Upper shell of a toy's infrared remote, 100,000 a year. The datum is the seam with the back shell, x = 0 the middle and y = 0 the line through the middles of the two key rings. Seventeen keys come through it: at x = ±31.5 a 12.6 mm round key with four more in a ring of 8.3 to 16 mm radius, all 2 mm apart; a 12.6 mm round key at (0, 2); and at y = -21, keys of 11 x 5.6 at ±16 and ±29 and of 7 x 12 at ±42.5, these leaning 12° with their tops toward the middle. Key tops stand at 10.6, only the middle key's dome at 11.8, and their flanges reach up to 6.7. The circuit board's front lies at 2.2, fixed at (±12, -12). The back shell is fixed at (±46, -35) and (±31, 25). A blue polycarbonate cover, 22 x 13 mm, sits at the top edge. Also cemented on are two shoulder strips, 15.5 x 5 mm, across the seam at (±40, 29.25), two grip tips with 7 mm necks on the seam at (±49, -45.8), and two flat arcs of 8.4 to 12 mm radius beside the middle key, sunk 0.6 mm into the face. The remote may be 140 x 105 mm, and gets dropped from 0.9 m.

The keys set the height. With a 2 mm face whose outside is at 8.8 mm, the underside comes to 6.8, just 0.1 above the flanges, so the keys can't rattle or fall out, and their tops stand 1.8 mm proud for the thumb, the middle one's dome 3 mm.

At the outside each opening is 0.2 mm larger than its key all round, which leaves webs 1.6 mm wide between neighbours in the rings. That is slender but short, and tough ABS holds it. The shell is one moulding without slides: everything draws along the keys' direction. The edges of the key openings have 1° of draft, since the plastic shrinks onto the core's seventeen pins and would drag along straight ones. That widens the openings toward the inside by 0.035 mm a side over the 2 mm face, and leaves the webs 1.53 mm wide there.

Two bosses carry the board, and four longer ones reach 1.2 mm past the seam into sockets of the back shell, which line the halves up before the screws bite. All have 1.7 mm pilot holes for tapping screws. The outline, 126 mm wide, spreads into two grips with ribs down their sides.

The model, in CadQuery:

```python
"""Remote front."""

import math
import cadquery as cq

WALL = 2  # of shells
FINE_DRAFT = math.tan(math.radians(0.7))  # on ribs, bosses and bores
CORE_DRAFT = math.tan(math.radians(0.55))  # on core pins
KEY_DRAFT = math.tan(math.radians(1))  # on the edges of the key openings, which widen toward the inside
S = "smooth"  # marks a point of an outline that the curve runs through without a corner
SMALL = dict(pilot=1.7, boss=4.4)
SPIGOT = 1.2  # a boss enters its mate's socket this far
SEAM_DEEP = 0.4
BOARD = 1.2
REMOTE = [(0, 27.5), (20, 27), (23, 32.5), (28, 35), (52, 23.5), (55.5, 16), (58, -1), (63, -37), (58.8, -38.5), (57.5, -44), (40.5, -47.6), (33.5, -43), (31.5, -33), (24, -28.8), (0, -28.6)]
REMOTE_FRONT = 8.8
PAD_AT = 31.5
PAD_R = (8.3, 16)
KEY_R = 6.3
KEY_GAP = 2
KEY_TOP = 10.6
PAD_KEY_SPAN = (35, 55)
PAD_RING, REMOTE_STUD, EMITTER_RIBS, GRIP_RIBS = 19.8, (50, 16.4), (14.6, 17.4), range(-4, -29, -4)
REMOTE_SEAMS = [[(9.4, 11.6), (17.6, 11.6)], [(52.4, -1), (59, -1)], [(3, -9.8), (4.2, -15.4)], [(35.4, -34), (54, -30.6)]]
SHOULDER_PANEL = [(24.6, 22.3), (24, 26), (28.6, 30.4), (45.4, 22.3)]
CENTRE_KEY, ARC_R, BAR_KEYS, BAR_KEY, KEY_ROW, OVAL_AT, OVAL_KEY, OVAL_LEAN = (0, 2), (8.4, 12), (16, 29), (11, 5.6), -21, 42.5, (7, 12), 12
GRIP_TIP = (49, -45.8)
GRIP_LEAN = 12
EMITTER, SHOULDER_STRIP = (11, 16.5, 29.5, 12.1), ((33, 32.6), (47, 25.9))
REMOTE_SCREWS = [(46, -35), (31, 25)]
REMOTE_BOARD_SCREWS = (12, -12)
REMOTE_BOARD_Z = 1
Z = cq.Vector(0, 0, 1)


def contour(points, z):
    """A closed outline at height z: straight from corner to corner, curved through the points marked S."""
    edges, run = [], []
    for point in [*points, points[0]]:
        run.append(cq.Vector(point[0], point[1], z))
        if len(point) == 2 and len(run) > 1:
            edges.append(cq.Edge.makeSpline(run, parameters=list(range(len(run)))) if len(run) > 2 else cq.Edge.makeLine(*run))
            run = run[-1:]
    return cq.Wire.assembleEdges(edges)


def inset(points, by):
    """The same outline, further in."""
    pairs = list(zip(points, [*points[1:], points[0]]))
    hand = math.copysign(1, sum(a[0] * b[1] - a[1] * b[0] for a, b in pairs))
    normals = [cq.Vector(a[1] - b[1], b[0] - a[0], 0).normalized() * hand for a, b in pairs]
    moves = [(m + n) * (by / max(1 + m.dot(n), 0.3)) for m, n in zip([normals[-1], *normals], normals)]
    return [(p[0] + v.x, p[1] + v.y, *p[2:]) for p, v in zip(points, moves)]


def sided(points, way):
    """The outline itself, or with way = -1 its mirror image."""
    return [(way * p[0], *p[1:]) for p in points]


def both_sides(half):
    """A whole outline from its half at u >= 0."""
    return [*half, *((-p[0], *p[1:]) for p in reversed(half) if p[0])]


def rectangle(u0, u1, v0, v1):
    return [(u0, v0), (u1, v0), (u1, v1), (u0, v1)]


def polar(centre, radius, angle):
    return centre[0] + radius * math.cos(math.radians(angle)), centre[1] + radius * math.sin(math.radians(angle))


def arc(centre, radius, start, end, steps=4):
    return [(*polar(centre, radius, start + (end - start) * k / steps), *([S] if 0 < k < steps else [])) for k in range(steps + 1)]


def seam(points, wide=0.6):
    """The outline of a narrow band along an open line."""
    spots = [cq.Vector(p[0], p[1], 0) for p in points]
    steps = [(b - a).normalized() for a, b in zip(spots, spots[1:])]
    ways = [(a + b).normalized() for a, b in zip([steps[0], *steps], [*steps, steps[-1]])]

    def edge(hand):
        moved = [spot + way.cross(Z) * (hand * wide / 2) for spot, way in zip(spots, ways)]
        return [(v.x, v.y, *p[2:]) for p, v in zip(points, moved)]

    return [*edge(1), *edge(-1)[::-1]]


def prism(points, start, end, draft=0.0):
    """An outline extruded from start to end; with draft it narrows on the way."""
    if not draft:
        return cq.Solid.extrudeLinear(contour(points, start), [], cq.Vector(0, 0, end - start))
    return cq.Solid.makeLoft([contour(points, start), contour(inset(points, draft * abs(end - start)), end)], True)


def hollowed(steps, wall):
    """Steps (depth, inset) of a surface that lies a wall further in; a small bevel vanishes there."""
    inner = [(0, steps[0][1] + wall), *inset([(-99, steps[0][1]), *steps[1:], (steps[-1][0], 99), (-99, 99)], wall)[1:len(steps)]]
    return [step for step, after in zip(inner, [*inner[1:], (99, 99)]) if after[0] > step[0]]


def terraced(points, z, steps, wall=0.0):
    """A faceted pad: the outline at height z, then at each (depth, inset). With wall: the room inside it."""
    steps = hollowed([(0, 0), *steps], wall) if wall else [(0, 0), *steps]
    return cq.Solid.makeLoft([contour(inset(points, by), z + depth) for depth, by in steps], True)


def screw_boss(at, length, screw=SMALL):
    """A boss whose free end lies at that point."""
    r = screw["boss"] / 2
    return cq.Solid.makeCone(r, r + FINE_DRAFT * length, length, cq.Vector(*at), Z)


def pilot_hole(at, length, screw=SMALL):
    d = screw["pilot"]
    points = [(0, -0.2), (d / 2 + 0.3, -0.2), (d / 2 + 0.3, 0), (d / 2 + 0.04, 0.4), (d / 2 + 0.04 - CORE_DRAFT * length, length), (0, length)]
    return cq.Workplane("XZ", origin=at).polyline(points).close().revolve(360, (0, 0, 0), (0, 1, 0)).val()


def stud(at, d=2.6):
    """A styling rivet."""
    return (
        cq.Workplane("XZ", origin=at)
        .moveTo(0, -1.2)
        .lineTo(d / 2 + 0.1, -1.2)
        .lineTo(d / 2, 0)
        .spline([(d * 0.36, d * 0.25), (d * 0.15, d * 0.35)], parameters=[0, 1, 2], includeCurrent=True)
        .lineTo(0, d * 0.35)
        .close()
        .revolve(360, (0, 0, 0), (0, 1, 0))
    )


def place(x, y, turn=0):
    return cq.Location(cq.Vector(x, y, 0), Z, turn)


def group(shapes):
    """Several solids on one workplane."""
    return cq.Workplane("XY").newObject(shapes)


def circle(r, centre=(0, 0)):
    return [*arc(centre, r, -90, 90, 6), *arc(centre, r, 90, 270, 6)[1:-1]]


def pad_key_outline(span):
    """One of the four keys round a pad's middle, lying along +x."""
    inner, outer = (span - math.degrees(math.asin(KEY_GAP / 2 / r)) for r in PAD_R)
    return [*arc((0, 0), PAD_R[1], -outer, outer), *arc((0, 0), PAD_R[0], inner, -inner)]


BAR_OUTLINE = [(-BAR_KEY[0] / 2, -BAR_KEY[1] / 2), *arc((BAR_KEY[0] / 2 - BAR_KEY[1] / 2, 0), BAR_KEY[1] / 2, -90, 90), (-BAR_KEY[0] / 2, BAR_KEY[1] / 2)]
OVAL_OUTLINE = [*arc((0, (OVAL_KEY[1] - OVAL_KEY[0]) / 2), OVAL_KEY[0] / 2, 0, 180), *arc((0, (OVAL_KEY[0] - OVAL_KEY[1]) / 2), OVAL_KEY[0] / 2, 180, 360)]
PAD_KEYS, WIDE_KEYS = ([place(way * PAD_AT, 0, turn) for way in (-1, 1) for turn in turns] for turns in ((0, 180), (90, 270)))
ROUND_KEYS = [place(-PAD_AT, 0), place(PAD_AT, 0), place(*CENTRE_KEY)]
BAR_KEY_PLACES = [place(way * x, KEY_ROW, 180 * ((way > 0) != k)) for way in (-1, 1) for k, x in enumerate(BAR_KEYS)]
OVAL_KEYS = [place(way * OVAL_AT, KEY_ROW, way * OVAL_LEAN) for way in (-1, 1)]
GRIPS = [place(way * GRIP_TIP[0], GRIP_TIP[1], way * GRIP_LEAN) for way in (1, -1)]
REMOTE_SCREW_PLACES = [(way * x, y) for x, y in REMOTE_SCREWS for way in (1, -1)]
BOARD_SCREW_PLACES = [(way * REMOTE_BOARD_SCREWS[0], REMOTE_BOARD_SCREWS[1]) for way in (1, -1)]


def remote_body(wall=0.0):
    hull = [p for k, p in enumerate(REMOTE) if k != 8]
    return terraced(both_sides(hull), 0, [(5, 0.15), (7.6, 1.5), (REMOTE_FRONT, 3.8)], wall)


def arc_outline(way, more=0.0):
    points = inset([*arc(CENTRE_KEY, ARC_R[1], -72, 46), *arc(CENTRE_KEY, ARC_R[0], 46, -72)], -more)
    return sided(points, way)


def emitter_body(wall=0.0):
    half, low, top, high = EMITTER
    outline = both_sides([(0, top), (6, top - 0.6), (half, top - 2), (half - 0.6, low + 3), (half - 3.5, low), (0, low)])
    return terraced(outline, 0, [(high - 3.4, 0.3), (high - 1, 1.4), (high, 3)], wall)


def strip_frame(way):
    (x0, y0), (x1, y1) = SHOULDER_STRIP
    return place(way * (x0 + x1) / 2, (y0 + y1) / 2, way * math.degrees(math.atan2(y1 - y0, x1 - x0)))


STRIP_LONG = math.dist(*SHOULDER_STRIP)


def remote_rim_cuts():
    """Notches in the rim for the grip tips' necks and the shoulder strips."""
    neck = cq.Solid.makeCylinder(7.2 / 2, 4.5, cq.Vector(0, 4, 0), cq.Vector(0, -1, 0))
    strip = cq.Solid.makeBox(STRIP_LONG + 0.1, 2.8, 2.55, cq.Vector(-STRIP_LONG / 2 - 0.05, -0.8, 0))
    return [neck.moved(grip) for grip in GRIPS] + [strip.moved(strip_frame(k)) for k in (1, -1)]


def grip_bands(deep):
    """The raised band round each grip, and the ribs down its outside."""
    trim, slope = [], (REMOTE[7][0] - REMOTE[6][0]) / (REMOTE[6][1] - REMOTE[7][1])
    for k in (1, -1):
        band = [(32, -38.6), (32.6, -42.4), (58.8, -38.6), (62.9, -37.2), (62.3, -33)]
        trim.append(terraced(sided(band, k), 0, [(deep - 4, 0.2), (deep - 1, 1.2), (deep + 0.5, 1.7)]))
        for y in GRIP_RIBS:
            x = REMOTE[6][0] + (REMOTE[6][1] - y) * slope
            trim.append(terraced(rectangle(k * (x - 2), k * (x + 0.7), y - 0.9, y + 0.9), 0, [(4.4, 0.25)]))
    return trim


inside = [screw_boss((*p, -SPIGOT), 12) for p in REMOTE_SCREW_PLACES] + [screw_boss((*p, REMOTE_BOARD_Z + BOARD), 8) for p in BOARD_SCREW_PLACES]
keys = [*zip(map(pad_key_outline, PAD_KEY_SPAN), (PAD_KEYS, WIDE_KEYS)), (circle(KEY_R), ROUND_KEYS), (BAR_OUTLINE, BAR_KEY_PLACES), (OVAL_OUTLINE, OVAL_KEYS)]

front = cq.Workplane(obj=remote_body()).union(group(grip_bands(REMOTE_FRONT)))
front = front.union(terraced(rectangle(-9.2, 9.2, KEY_ROW - 4.4, KEY_ROW + 5.2), REMOTE_FRONT - 0.8, [(1.8, 0.5)]))  # the badge's plinth
for way in (1, -1):
    panel = terraced(sided(SHOULDER_PANEL, way), REMOTE_FRONT - 1, [(1.5, 0.4)])
    ribs = [terraced(sided(seam([(x, 16.5), (x, 24.4)], 1.4), way), REMOTE_FRONT - 0.8, [(1.3, 0.3)]) for x in EMITTER_RIBS]
    seams = [prism(sided(seam(line), way), REMOTE_FRONT - SEAM_DEEP, KEY_TOP) for line in (*REMOTE_SEAMS, arc((PAD_AT, 0), PAD_RING, -38, 128, 8))]
    front = (
        front.union(panel)
        .union(stud((way * REMOTE_STUD[0], REMOTE_STUD[1], REMOTE_FRONT)))
        .union(group(ribs))
        .cut(group(seams))
    )

room = cq.Workplane(obj=remote_body(WALL)).cut(group(inside))
spigots = [screw_boss((*p, -SPIGOT), SPIGOT) for p in REMOTE_SCREW_PLACES]
openings = [prism(inset(outline, -0.2), REMOTE_FRONT + 0.1, REMOTE_FRONT - WALL - 0.2, -KEY_DRAFT).moved(spot) for outline, spots in keys for spot in spots]
arcs = [prism(arc_outline(way, 0.05), REMOTE_FRONT - 0.6, KEY_TOP) for way in (1, -1)]
pilots = [pilot_hole((*p, -SPIGOT), 7.6) for p in REMOTE_SCREW_PLACES] + [pilot_hole((*p, REMOTE_BOARD_Z + BOARD), 5.8) for p in BOARD_SCREW_PLACES]

result = (
    front.cut(room)
    .union(group(spigots))
    .cut(group(openings))
    .cut(group(arcs))
    .cut(group([emitter_body(-0.05), *remote_rim_cuts()]))
    .cut(group(pilots))
)
```
